Background: in a locking clamp, this strut runs from the squeezed handle to the adjusting screw and closes the toggle.

Datum: its rivet in the handle; x toward the screw, y up.
- Handle end: 6.5 mm rivet in a fork with a 6.4 mm gap.
- Screw end: centre at (72.5, 0). It pushes on the flat, 6.4 mm wide tip of a screw and on the roof of a round channel of 11.4 mm bore, while swinging about 20°. The channel is open below by a 6.4 mm gap, through which the link must pass without dropping out.
- Locked stop: the release lever's nose meets the link at (36, -17).
- Open stop: the handle's floor meets it at (-11, -2).
- Thrust: 7.6 kN, greased contact.
- Life: 20,000 closures. Output: 100,000 a year, from a press shop.

Everything this strut touches lies in one plane, so it is blanked from 6 mm plate. C45 hardens to 43 HRC, which suits a part that mostly carries compression. It is drilled, tumbled and plated.

The screw end is a half round of 4.8 mm radius, so its centre stays the same distance from the screw's tip as the link swings. At 6 mm thick it nearly fills the round bore's roof and bears there along its edges. The contact on the flat tip is a line, and it will bed in.

A 3 mm hole through the centre of that end takes a cross pin longer than the 6.4 mm gap, which keeps the link in its channel. The section beside the hole carries about 7.6 kN / 40 mm² = 190 MPa.

A lug below reaches the lever's nose and sets the locked position. A short nose behind the rivet meets the handle's floor and ends the opening. The upper edge has a shallow notch.

The model, in CadQuery:

```python
"""Toggle link."""

import cadquery as cq

LINK_T = 6
HOLE_PLAY = 0.2
PIVOT_D = 6.5
PIVOT_HOLE = PIVOT_D + HOLE_PLAY
LINK_L, LINK_R = 72.5, 4.8  # round end
GUIDE_D = 3
LINK_NOSE = [(-11, 5.4, 3), (-11.6, -2.2, 2), (-6.1, -1.1, 3), (-3.5, -7.2, 5)]  # stops the opening on the handle's floor
LUG = [(25.5, -7.3, 5), (29, -15, 3), (37.6, -17.3, 2), (40, -8.8, 9)]
NOTCH = [(39.5, 5.4, 2), (37, 1.3, 4.5), (30, 1.3, 4.5), (27.5, 5.4, 2)]
LINK_EDGE = [*LINK_NOSE, (10, -8.3, 30), *LUG, (LINK_L + LINK_R, -4.3, LINK_R), (LINK_L + LINK_R, LINK_R, LINK_R), *NOTCH]


link = cq.Workplane("XY").polyline([c[:2] for c in LINK_EDGE]).close().extrude(LINK_T / 2, both=True)
for x, y, r in LINK_EDGE:
    link = link.edges("|Z").edges(cq.selectors.NearestToPointSelector((x, y, 0))).fillet(r)

link = (
    link.faces(">Z")
    .workplane(origin=(0, 0, 0))
    .hole(PIVOT_HOLE)
    .pushPoints([(LINK_L, 0)])
    .hole(GUIDE_D)
)

result = link
```
